- Houses a terminal block on a robot's upper arm, where the tool's signal line is split. IP67; it rides on a moving arm.
- Datum: the terminal block's centre on a machined ledge; z up, y toward the gear housing.
- The block is 110 (x) by 26 (y) by 22 mm high, screwed to the ledge. It must be wired from above, with a spanner and a screwdriver.
- The flat ledge runs from x −72 to +162 and from y −37 to +35. A cable clamp starts at x +75.
- One 10 mm cable comes in and one goes out, both on the +y side, through M16 × 1.5 glands, 19 mm across flats.
- On that side the housing stands 20 mm above the ledge up to y +63, then rises to 38 mm at y +89.
- A flat lid, 4.76 mm thick, closes the top.
- 200 a year.

Wiring from above suggests a frame without a floor: the ledge is the floor and the lid the roof. The frame is milled from a 6061-T6 block, 140 by 70 by 57 mm, with a 122 by 34 mm room that leaves 3.8 mm or more round the terminals.

The long walls are 18 mm thick because they carry the screws and the gland threads. Four M5 screws pass through lid and frame into the ledge, so one set of screws closes both joints. Each end has a rebate 1.6 mm deep for a 2 mm gasket; the screws stand outside it, with a 3 mm land between.

The glands sit 44 mm above the ledge, clear of the housing behind, and 40 mm apart, so a spanner fits between their 19 mm hexagons. Their threads pass 4 mm from the screw holes.

The part in build123d (millimetres):

```python
"""Junction box. The terminal block's centre lies at x 218, y -145, and z is 0 on the ledge."""

import math
from typing import NamedTuple
from build123d import *

PITCH = {3: 0.5, 4: 0.7, 5: 0.8, 6: 1, 8: 1.25, 10: 1.5, 12: 1.75, 16: 2, 24: 3}
FINE_PITCH = {"DIN906": 1, "gland": 1.5}
CLEARANCE = {3: 3.4, 4: 4.5, 5: 5.5, 6: 6.6, 8: 9, 10: 11, 12: 13.5, 16: 17.5, 20: 22}
TAP_DRILL = {3: 2.5, 4: 3.3, 5: 4.2, 6: 5, 8: 6.8, 10: 8.5, 12: 10.2, 16: 14, 24: 21}
COUNTERBORE = {5: 10, 6: 11, 8: 14.5, 10: 17.5, 12: 20, 16: 25}
SUNK_HEAD = 2.24  # ISO 10642 head over thread
REBATE = 1.6
PLATE = 4.76
CUT = Mode.SUBTRACT
ON_FLOOR = (Align.CENTER, Align.CENTER, Align.MIN)


def on_y(x=0, y=0, z=0, way=1):
    """A plane that faces along Y; its own x is X."""
    return Plane((x, y, z), x_dir=(1, 0, 0), z_dir=(0, way, 0))


def on_z(x=0, y=0, z=0, way=1):
    return Plane((x, y, z), x_dir=(1, 0, 0), z_dir=(0, 0, way))


def grid(xs, ys):
    return [(x, y) for x in xs for y in ys]


def belt(*wheels, inset=0):
    """An outline drawn anticlockwise round circles (x, y, radius); a negative radius is a hollow, 0 a corner."""
    wheels = [(Vector(x, y), r - inset) for x, y, r in wheels]
    runs = []
    for (a, ra), (b, rb) in zip(wheels, wheels[1:] + wheels[:1]):
        out = (b - a).normalized().rotate(Axis.Z, -math.degrees(math.acos((ra - rb) / (b - a).length)))
        runs.append((a + out * ra, b + out * rb))
    with BuildSketch() as outline:
        with BuildLine():
            for (start, end), (following, _) in zip(runs, runs[1:] + runs[:1]):
                Line(start, end)
                if (following - end).length > 1e-6:
                    TangentArc(end, following, tangent=end - start)
        make_face()
    return outline.sketch


def panel(x0, x1, y0, y1, r):
    """The corner circles of a rounded rectangle."""
    return (x0 + r, y0 + r, r), (x1 - r, y0 + r, r), (x1 - r, y1 - r, r), (x0 + r, y1 - r, r)


def grown(wheels, by):
    return [(x, y, r + by) for x, y, r in wheels]


def slab(plane, wheels, height, draft=0, mode=Mode.ADD, inset=0):
    """An outline extruded from a plane, with draft in degrees."""
    if draft:
        top = belt(*wheels, inset=inset + abs(height) * math.tan(math.radians(draft)))
        loft([plane * belt(*wheels, inset=inset), plane.offset(height) * top], ruled=True, mode=mode)
    else:
        extrude(plane * belt(*wheels, inset=inset), amount=height, dir=plane.z_dir, mode=mode)


class Gasket(NamedTuple):
    """A flat rubber frame round an opening; it lies in a rebate, inside the ring of screws."""
    opening: tuple
    width: float

    @property
    def rebate(self):
        return grown(self.opening, self.width + 0.2)


class Screws(NamedTuple):
    """A pattern of screws. The plane lies under their heads and faces out; grip reaches to the tapped piece."""
    name: str
    size: int
    length: float
    plane: Plane
    points: list
    grip: float
    sunk: float = 0  # depth of the counterbores
    kind: str = "ISO4762"
    through: float = 0  # thickness of the tapped piece, where its holes go through
    passage: float = 0  # depth of a grease way that goes on behind the thread

    @property
    def pitch(self):
        return FINE_PITCH.get(self.kind) or PITCH[self.size]

    @property
    def core(self):
        return self.size - self.pitch if self.kind in FINE_PITCH else TAP_DRILL[self.size]

    @property
    def thread(self):
        return self.through or math.ceil(self.length - self.grip + 1.5 * self.pitch)

    @property
    def drilled(self):
        return self.through or self.passage or math.ceil(self.thread + 2.5 * self.pitch)

    @property
    def names(self):
        return copies(self.name, len(self.points))

    def places(self, height=0):
        return [self.plane.location * Pos(x, y, height) for x, y in self.points]

    def seen_from(self, place):
        """The same pattern in the coordinates of a piece that stands at place."""
        return self._replace(plane=Plane(Location(place).inverse() * self.plane.location))

    def clearance_holes(self):
        with Locations(*self.places(-self.grip)):
            Cylinder(CLEARANCE[self.size] / 2, self.grip, align=ON_FLOOR, mode=CUT)
        if self.sunk:
            with Locations(*self.places()):
                Cylinder(COUNTERBORE[self.size] / 2, self.sunk, align=ON_FLOOR, mode=CUT)
        if self.kind == "ISO10642":
            head = SUNK_HEAD * self.size / 2
            with Locations(*self.places(-head + self.size / 2)):
                Cone(self.size / 2, head, head - self.size / 2, align=ON_FLOOR, mode=CUT)

    def pockets(self, width, open_by):
        """Cast pockets for the heads, where no cutter reaches; they may run out away from the pattern's centre."""
        for place, (x, y) in zip(self.places(), self.points):
            with BuildSketch(Plane(place * Rot(0, 0, math.degrees(math.atan2(y, x))))) as pocket:
                with Locations((open_by / 2, 0)):
                    SlotOverall(width + open_by, width)
            extrude(pocket.sketch, amount=self.sunk, mode=CUT)

    def tapped_holes(self):
        with Locations(*self.places(-self.grip - self.thread)):
            Cylinder(self.size / 2, self.thread, align=ON_FLOOR, mode=CUT)
        if not self.through:
            with Locations(*self.places(-self.grip - self.drilled)):
                Cylinder(self.core / 2, self.drilled, align=ON_FLOOR, mode=CUT)

    def threads(self):
        ends = zip(self.places(-self.grip), self.places(-self.grip - self.thread))
        return [{"male": False, "d": self.size, "pitch": self.pitch, "from": a.position, "to": b.position} for a, b in ends]


def copies(name, count):
    return [f"{name}-{k + 1}" for k in range(count)]


LEDGE_Z = (281, 302)
JUNCTION, JUNCTION_HEIGHT = panel(148, 288, -180, -110, 8), 57
JUNCTION_AT = Pos(0, 0, LEDGE_Z[1])
JUNCTION_LID_AT = JUNCTION_AT * Pos(0, 0, JUNCTION_HEIGHT)
JUNCTION_ROOM = panel(157, 279, -162, -128, 7)
JUNCTION_GASKET = Gasket(JUNCTION_ROOM, 5)
JUNCTION_SCREWS = Screws("Junction box screw", 5, 70, Plane(JUNCTION_LID_AT).offset(PLATE), grid((180, 250), (-173, -117)), JUNCTION_HEIGHT + PLATE)
USER_PORT = Screws("", 16, 0, on_y(215, -110, 44), [(-20, 0), (20, 0)], 0, kind="gland", through=18)  # in from the base, and out to the user socket

with BuildPart() as box:
    slab(Plane.XY, JUNCTION, JUNCTION_HEIGHT)
    slab(Plane.XY, JUNCTION_ROOM, JUNCTION_HEIGHT, mode=CUT)
    for z in (0, JUNCTION_HEIGHT - REBATE):
        slab(on_z(z=z), JUNCTION_GASKET.rebate, REBATE, mode=CUT)
    JUNCTION_SCREWS.seen_from(JUNCTION_AT).clearance_holes()
    USER_PORT.tapped_holes()

result = box.part
```
